We need a plate that closes the end of a carriage, so that lumps of scale or a dropped tool can't get between its deck and the track.
- Datum: the deck's underside, on the centre line of the track. The deck is 510 wide and 35 thick.
- Two rails: tops 30 mm below the datum, outer edges 187.5 mm from the centre line.
- Track bed: 400 wide, from 65 to 85 mm below the datum.
- On the bed between the rails, with x from the centre line: under the plate at the drive's end passes the rack's cover, its roof at x = -59 to -24, 31 mm below the datum, and its flat foot at x = -24 to -6, with screw heads 58 mm below; under the plate at the other end pass two limit cams, x = -108 to -92 and x = -4 to 12, their tops 34 mm below. The end stop stands higher, but neither plate reaches it.
- Nothing else comes closer than 230 mm under the deck beside the bed.
- The carriage runs at 0.4 m/s; the plate must never touch the track.
- It carries only knocks, and must come off to reach the guides.
- 12 a year.

The gap to close has the track's outline, so the plate is a portal. A bar 28 mm deep passes 2 mm above the rails. Two legs 48 mm wide start 207 mm from the centre line, 7 mm clear of the bed, and reach 90 mm down, just past its underside.

Beside the rails 28 mm isn't enough: down to the bed it leaves 37 mm open, 285 mm wide between the rails and 19.5 mm wide from each rail to its leg, and lumps of scale and tools get through. So the bar reaches 60 mm down, 5 mm above the bed, from x = -135 to x = 135, and from 193 mm off the centre line out to each leg. Notches up to 28 mm let the roof of the rack's cover and the two limit cams pass, 5 mm wider than these on each side. Over the cover's foot, from x = -19 to the cam's notch at x = -9, the bar reaches 53 mm down, 5 mm clear of the screw heads. Every plate has all these notches, so one plate fits both ends.

A cam fills its notch only while it passes; otherwise a hole 26 mm wide and 37 high stays open. So at the cams' end a rubber flap, 24 mm wide and 3 thick, is screwed to the outer face above each of these two notches and hangs 60 mm down. It folds into the 6 mm over the cam, and the steel still touches nothing.

Nothing passes through the cams' notches at the drive's end, or through the cover's notch at the other. A strip of 3 mm steel on the outer face shuts each of these three, 5 mm wider than the notch on each side. The strips reach 60 mm down, but the one at x = 4 only 53, since the cover's foot passes under its edge. Above each notch two M6 threads go right through the plate, so that they take a flap or a strip on either face. Each carriage needs two flaps, three strips and ten M6x16 screws.

I cut it by laser from S355. The thickness of 25 mm comes from the fastening: four M8 threads in the top edge, 17 mm deep, leave 8.5 mm of steel on each side. Screws from above through the deck then hold it, and it comes off without touching the guides. The bar's 28 mm also leaves a floor under the threads. Four 10 mm holes near the outer edges are spare.

The part in build123d (millimetres):

```python
"""End plate."""

from functools import cache
from build123d import *

PITCH = {4: 0.7, 5: 0.8, 6: 1, 8: 1.25, 10: 1.5, 12: 1.75, 16: 2}
DECK_WIDTH = 510
END_THICK = 25
END_SCREWS = (-210, -75, 60, 195)


def outline(*corners):
    """A face through corners (x, y), or (x, y, radius) where one is rounded."""
    with BuildSketch() as face:
        Polygon(*[c[:2] for c in corners], align=None)
        for x, y, radius in [c for c in corners if len(c) == 3]:
            fillet(face.vertices().sort_by_distance((x, y, 0))[0], radius)
    return face.sketch


def profile(*corners):
    """Half a section about Z through corners (diameter, z), or (diameter, z, chamfer)."""
    flat, points = [Vector(c[0] / 2, c[1]) for c in corners], []
    for k, corner in enumerate(corners):
        sides = (flat[k - 1], flat[(k + 1) % len(flat)])
        points += [flat[k] + (side - flat[k]).normalized() * corner[2] for side in sides] if len(corner) == 3 else [flat[k]]
    with BuildSketch(Plane.XZ) as face:
        Polygon(*[(p.X, p.Y) for p in points], align=None)
    return face.sketch


@cache
def tapped(d, depth, pitch=None):
    """The room of a blind thread under z = 0, with its core hole."""
    pitch = pitch or PITCH[d]
    core, floor = d - pitch, -depth - 3 * pitch
    with BuildPart() as room:
        revolve(profile((0, 0), (d, 0), (d, -depth), (core, -depth), (core, floor), (0, floor - 0.3 * core)), Axis.Z)
    return room.part


CUT = Mode.SUBTRACT
TO_Y = Rot(-90, 0, 0)

half, leg, bar, apron, drop = DECK_WIDTH / 2, 48, 28, 60, 90
# Over the rails, the limit cams, and the rack's cover and its foot: from x, to x, and how far down the bar reaches
notches = [(-193, -135, bar), (135, 193, bar), (-113, -87, bar), (-9, 17, bar), (-64, -19, bar), (-19, -1, 53)]
flaps = (-100, -41.5, 4)  # middles of the notches that a flap or a strip shuts
with BuildPart() as plate:
    with BuildSketch():
        add(outline((-half, 0), (-half, -drop), (leg - half, -drop), (leg - half, -apron), (half - leg, -apron), (half - leg, -drop), (half, -drop), (half, 0)))
        for left, right, edge in notches:
            with Locations(((left + right) / 2, -edge)):
                Rectangle(right - left, drop, align=(Align.CENTER, Align.MAX), mode=CUT)
        with Locations([(x, z) for x in flaps for z in (-8, -20)]):
            Circle(6 / 2, mode=CUT)  # M6, drilled and tapped right through
        with Locations([(x, z) for x in (12 - half, half - 12) for z in (-12, 16 - drop)]):
            Circle(10 / 2, mode=CUT)  # spare
    extrude(amount=END_THICK)
    with Locations([Pos(x, 0, END_THICK / 2) * TO_Y for x in END_SCREWS]):
        add(tapped(8, 17), mode=CUT)

result = plate.part
```
